This plate carries the boards and battery in the middle of a small racing quadcopter; 1,000 are needed a year. Measured from its centre, four metal bars surround it with inner faces at 21.5 mm. Each has a groove 2.1 mm wide and 1.5 mm deep, and screws draw the bars inward onto the plate. Four arms lie on the diagonals; the same screws grip them between the bars' ends, so the thickness of the arms, 4 mm, sets how far out the bars sit. The arms' ends start at radius 27 mm and have notches 2.05 mm high and 3.5 mm deep, level with the grooves, which need the plate's corners as stops. Boards fasten with M3 screws on a 30.5 mm square or M2 on a 20 mm square. A 16 mm battery strap must pass down just inside the bars, and cable ties need places too. At full throttle the equipment pulls down with 56 N, outdoors and with strong vibration.

The grooves and notches call for a flat sheet 2 mm thick, so I rout phenolic laminate, with holes, windows and outline in one set-up. Stock sheet can be more than 0.1 mm over its nominal thickness and would then enter neither notch nor groove, so each lot is measured and only sheet up to 2.03 mm thick is used.

The edges lie 23.04 mm from the centre, 0.04 mm beyond the groove floors, so the bars clamp the plate and it needs no screws. That holds for arms 4 mm thick: 0.1 mm more moves each groove floor out by 0.07 mm and frees the plate, so the edges are set to each lot of arms. The corners are cut off at radius 30.4 mm, which leaves 0.1 mm to the bottom of each arm's notch.

Strap notches 17 mm wide reach in to 18.5 mm and leave 3 mm beside each bar. They split the edge into eight tongues, each carrying about 56 / 8 = 7 N. Slots of 21 x 2 mm take ties. Four triangular windows save mass and leave diagonal webs 3.2 mm wide, leading toward the board holes.

The weak place is the strip between tie slot and strap notch, 2.25 mm wide. A hard crash with a heavy battery would break it first.

The model, in CadQuery:

```python
"""Centre plate."""

from math import sqrt
import cadquery as cq

M3_CLEAR = 3.2
M2_CLEAR = 2.2
SLIP = 0.1  # play between two cut faces
PINCH = 0.04  # a plate's edge stands so far proud of the face that screws draw onto it
INSIDE_R = 1.1
ARM_ROOT = 27
ROOT_NOTCH = 3.5
BAR_IN = 21.5
GROOVE_DEPTH = 1.5  # alike in all four bars, so that the root screws draw them all onto the centre plate
PLATE_T = 2
PLATE_HALF = BAR_IN + GROOVE_DEPTH + PINCH  # the tongues in the grooves; set to each lot of arms, whose thickness sizes the ring
PLATE_CORNER = ARM_ROOT + ROOT_NOTCH - SLIP  # along the arms
TONGUE_R = 1
STACK, MINI_STACK = 30.5, 20  # standard flight controller patterns: M3 on 30.5 x 30.5, M2 on 20 x 20
STRAP_NOTCH_W, STRAP_NOTCH_IN = 17, 18.5
TIE_SLOT = (21, 2)
WEB_W = 3.2
WEB_WINDOW_OUT, WEB_WINDOW_R = 10.7, 1.5


def on_rim(edge):
    """Whether an upright edge lies on the outer faces of the tongues."""
    center = edge.Center()
    return max(abs(center.x), abs(center.y)) > PLATE_HALF - 0.01


corner = PLATE_CORNER * sqrt(2) - PLATE_HALF
plate = (
    cq.Workplane("XY")
    .box(2 * PLATE_HALF, 2 * PLATE_HALF, PLATE_T, centered=(True, True, False))
    .edges("|Z")
    .chamfer(PLATE_HALF - corner)
    .faces(">Z")
    .workplane(origin=(0, 0, PLATE_T))
    .polarArray(PLATE_HALF, 0, 360, 4)
    .rect(2 * (PLATE_HALF - STRAP_NOTCH_IN), STRAP_NOTCH_W)
    .cutThruAll()
)
plate = plate.edges("|Z").filter(lambda e: not on_rim(e)).fillet(INSIDE_R)
plate = plate.edges("|Z").filter(on_rim).fillet(TONGUE_R)

apex = WEB_W / sqrt(2)
half = WEB_WINDOW_OUT - apex
window = (
    cq.Workplane("XY")
    .polyline([(apex, 0), (WEB_WINDOW_OUT, -half), (WEB_WINDOW_OUT, half)])
    .close()
    .extrude(PLATE_T)
    .edges("|Z")
    .fillet(WEB_WINDOW_R)
)
for k in range(4):
    plate = plate.cut(window.rotate((0, 0, 0), (0, 0, 1), 90 * k))

plate = (
    plate.faces(">Z")
    .workplane(origin=(0, 0, PLATE_T))
    .polarArray(STACK / 2, 0, 360, 4)
    .slot2D(*TIE_SLOT, angle=90)
    .cutThruAll()
    .faces(">Z")
    .workplane(origin=(0, 0, PLATE_T))
    .rarray(STACK, STACK, 2, 2)
    .hole(M3_CLEAR)
    .faces(">Z")
    .workplane(origin=(0, 0, PLATE_T))
    .rarray(MINI_STACK, MINI_STACK, 2, 2)
    .hole(M2_CLEAR)
)

result = plate
```
